At each corner of the robot's lift a bronze nut travels up to 53 mm along a level spindle. Your part links that nut to the lift's links and keeps it from turning with the spindle. Datum is the point where the spindle's axis crosses the links' hinge axis, which is level and square to it.

The nut is 25 mm across. It has a 30 mm flange on one side and a circlip groove 24 mm from that flange. Once adjusted, it must be locked against turning, from above. On each side a 6 mm link with a 12 mm lined bore starts 21.25 mm out, and a 6 mm thick roller with the same bore starts 28.5 mm out. Each lining has a 1 mm collar on the side toward the spindle. The rollers run on rails.

The nut pushes with up to 3.4 kN, shared by the two links. A beam comes down to 29 mm above the spindle's axis. 800 a year; links and rollers are slid on by hand, last of all.

Nut seat and hinge pins in one piece of C45 save two joints in the load's path. The part is turned along the hinge axis, then the flats and the nut's bore are milled across it.

The body is 38 mm round and 40 long, with flats that bring it to 24 mm along the spindle, the length between the nut's flange and circlip. That leaves 10 mm below the beam. An M6 thread from above takes the set screw that locks the nut.

Trunnions just under 12 mm stand out on both sides, long enough for link and roller, with a groove near the end for a spring clip. Each link presses back with 1.7 kN only 4.25 mm from the body. That is 7.2 N m, or 43 MPa at the trunnion's root.

The rollers on both sides stop the block from turning with the spindle.

The part in OpenSCAD (millimetres):

```openscad
// Nut block. Its trunnions lie along z, the spindle along y, and -x is up.

$fn = 96;

LINK_T = 6;
PIN_D = 12;
BUSH_FLANGE = 1;
SIDE_PLAY = 0.25;
RUN_FIT = 0.04;
CLIP_D = 9;
CLIP_GROOVE = 1.15;
BEAM = 40;
LONG_U = BEAM / 2 + SIDE_PLAY + BUSH_FLANGE;  // from the spindle's axis to the links
SHORT_U = LONG_U + LINK_T + SIDE_PLAY + BUSH_FLANGE;
CLIP_U = SHORT_U + LINK_T + SIDE_PLAY;
PIN_END = 3.5;
NUT_D = 25;
BLOCK_D = 38;
BLOCK_T = 24;
eps = 0.01;

// A flat-ended hole down from the origin.
module bore(d, depth) {
    translate([0, 0, -depth])
        cylinder(d = d, h = depth + eps);
}

// A pin's outline from the E-clip's groove at u to its chamfered end.
function clip_end(u, d = PIN_D - RUN_FIT) = [
    [d / 2, u],
    [CLIP_D / 2, u],
    [CLIP_D / 2, u + CLIP_GROOVE],
    [d / 2, u + CLIP_GROOVE],
    [d / 2, u + PIN_END - 0.5],
    [d / 2 - 0.5, u + PIN_END],
    [0, u + PIN_END]
];

function both_ends(half) = concat(
    [for (i = [len(half) - 1 : -1 : 0]) [half[i][0], -half[i][1]]],
    half
);

NUT_BLOCK_PROFILE = both_ends(concat(
    [
        [BLOCK_D / 2, BEAM / 2 - 1],
        [BLOCK_D / 2 - 1, BEAM / 2],
        [(PIN_D - RUN_FIT) / 2, BEAM / 2]
    ],
    clip_end(CLIP_U)
));

difference() {
    intersection() {
        rotate_extrude()
            polygon(NUT_BLOCK_PROFILE);
        cube([2 * BLOCK_D, BLOCK_T, 4 * BEAM], center = true);
    }
    rotate([90, 0, 0])
        cylinder(d = NUT_D, h = BLOCK_T + 2 * eps, center = true);
    translate([-BLOCK_D / 2, 0, 0])
        rotate([0, -90, 0])
            bore(6, BLOCK_D / 2);  // set screw
}
```
